Design the support for the locked end of a 20 mm pin that carries a grab's hydraulic cylinder. Taking the arm's middle plane as zero, the side wall lies between 44 and 50 mm, and the cylinder's eye ends in a bush flange at 35 mm that needs 1 mm of play. The pin must neither turn nor creep out. It is held by an M8 socket screw with a 13 mm head, which enters radially 68 mm from the middle and threads into the pin. This end takes half of a 43 kN push. The grab knocks against stones outdoors, and 600 supports are made a year.

The eye is narrower than the gap between the walls, so the collar reaches 8 mm inside its wall, to 36 mm. That supports the pin close to the load and shortens its bending length. Outward it runs to 77 mm, far enough to put the screw beyond the weld. Over the 40 mm between its lead-ins, the bore averages 21,600 / (40 x 20) = 27 MPa.

It is S355 bright bar of 40 mm, drilled and parted, then reamed in line once welded. The screw's seat is a 14 mm counterbore, 3.5 mm deep, which gives the head a flat face on the round bar and leaves 6.5 mm of steel between head and pin. The 8.5 mm hole below it is plain, so the thread is only in the pin. The outer rim has a 1 mm chamfer.

CAD program (CadQuery, mm):

```python
"""Long upper collar."""

import cadquery as cq

SIDE_PLAY = 1
EDGE = 0.5  # lead-in of turned edges
HOOD_W = 100
HUB_LENGTH = 82
PIVOT_PIN_D, EYE_PIN_D = 25, 20
BUSH_FLANGE_T = 2
BASE_EYE_W = 66
PIVOT = dict(pin=PIVOT_PIN_D, d=40, wall=HOOD_W / 2, inner=HUB_LENGTH / 2 + BUSH_FLANGE_T + SIDE_PLAY, long=77, short=58)
UPPER = dict(PIVOT, pin=EYE_PIN_D, inner=BASE_EYE_W / 2 + BUSH_FLANGE_T + SIDE_PLAY)
LOCK_FROM_END = 9
LOCK_SINK = 3.5
LOCK_SPOT = 14
LOCK_HOLE = 8.5


def turned(profile):
    """A round piece about Z, from the (diameter, z) corners of half its section."""
    return (
        cq.Workplane("XZ")
        .polyline([(d / 2, z) for d, z in profile])
        .close()
        .revolve(360, (0, 0), (0, 1))
    )


def tube_bore(d, z0, z1):
    """Corners of a through bore with a lead-in at both ends, from z1 down to z0."""
    return [(d + 2 * EDGE, z1), (d, z1 - EDGE), (d, z0 + EDGE), (d + 2 * EDGE, z0)]


def collar_profile(joint, side):
    """A plain boss of bright bar; z = 0 is the wall's outer face."""
    d, inner, outer = joint["d"], joint["inner"] - joint["wall"], joint[side] - joint["wall"]
    return [(d - 2 * EDGE, inner), (d, inner + EDGE), (d, outer - 2 * EDGE), (d - 4 * EDGE, outer)]


joint = UPPER
side = "long"

outside = collar_profile(joint, side)
inner, outer = outside[0][1], outside[-1][1]
ring = turned(outside + tube_bore(joint["pin"], inner, outer))
ring = (
    ring.copyWorkplane(cq.Workplane("YZ", origin=(joint["d"] / 2, 0, 0)))
    .pushPoints([(0, outer - LOCK_FROM_END)])
    .cboreHole(LOCK_HOLE, LOCK_SPOT, LOCK_SINK, depth=joint["d"] / 2)
)

result = ring
```
